Two a year are needed of the plate that closes the underside of a test rover's hollow nose against dust and stones. It lies inside a folded wall of 2 mm aluminium sheet and is joined to it permanently; measured from the body's front face on the centre line, the wall's inner faces are at ±73 mm and 104 mm ahead, with corners bevelled from (81.5, ±73) to (104, ±60.8) and folded at 2 mm inside radius. Above it, two M4 button screws with 7.6 mm heads, 98 mm ahead and 7 mm each side of centre, must be fitted from below after the nose is closed, and their access then shut with snap-in plugs that have 11 mm rims.

The plate is welded in, so it is 5052 like the wall, and 2 mm thick to match it at the seam. Laser cutting gives the whole outline with no folding. It follows the wall's inside with a 0.1 mm gap, and its front corners are rounded at 2 mm to enter the folds.

Two 8 mm holes let the 7.6 mm screw heads and the key through. I set them 97 mm ahead, 1 mm behind the screws. The rims of the plugs then end 1.4 mm short of the plate's front edge. That does not clear the weld: a TIG bead on 2 mm sheet is 4 to 5 mm wide and reaches 2 mm or more onto the plate. In front of the two holes the bead must be ground flush with the underside before painting, so that the rims lie flat. The 14 mm spacing leaves 3 mm between the two rims.

CAD program (build123d, mm):

```python
"""Nose floor. The body's front face lies at x = 180, and the plate's underside at z = 0."""

from math import hypot
from build123d import *

Z = Vector(0, 0, 1)
SIDES = (1, -1)  # left, right
BELOW = (Align.CENTER, Align.CENTER, Align.MAX)
SHEET = 2
POST_X = 278
POST_SCREW_Y = 7
BODY_FRONT = 180
NOSE_Y = 75
NOSE_FRONT = 286
NOSE_FRONT_Y = 62
NOSE_BEVEL_X = 262
DRIVER_HOLE, DRIVER_WAYS = 8, [(POST_X - 1, s * POST_SCREW_Y) for s in SIDES]  # under the post's screws, and plugged afterwards


def place(at, z=Z, x=None):
    return Plane(origin=at, z_dir=z, x_dir=x).location


def outline(points, plane=Plane.XY):
    """A polygon; a third number rounds its corner, or chamfers it if negative."""
    if sum(a[0] * b[1] - b[0] * a[1] for a, b in zip(points, points[1:] + points[:1])) < 0:
        points = points[::-1]
    with BuildSketch(plane) as sketch:
        Polygon(*[p[:2] for p in points], align=None)
        for u, v, size in (p for p in points if len(p) == 3):
            corner = sketch.vertices().sort_by_distance((u, v, 0))[0]
            fillet(corner, size) if size > 0 else chamfer(corner, -size)
    return sketch.sketch


def drill(points, out, d, depth):
    """Holes that open toward out."""
    with Locations(*[place(p, out) for p in points]):
        Cylinder(d / 2, depth, align=BELOW, mode=Mode.SUBTRACT)


def nose_plan():
    """What lies inside the wall, with a gap for the weld."""
    gap = SHEET + 0.1
    slope = (NOSE_Y - NOSE_FRONT_Y) / (NOSE_FRONT - NOSE_BEVEL_X)
    shift = gap * hypot(1, slope)
    left = [(NOSE_FRONT - gap, NOSE_FRONT_Y + gap * slope - shift, SHEET), (NOSE_BEVEL_X - (shift - gap) / slope, NOSE_Y - gap, SHEET), (BODY_FRONT, NOSE_Y - gap)]
    return outline([(x, -y, *r) for x, y, *r in left[::-1]] + left)


with BuildPart() as part:
    extrude(nose_plan(), SHEET)
    drill(DRIVER_WAYS, -Z, DRIVER_HOLE, SHEET)

result = part.part
```
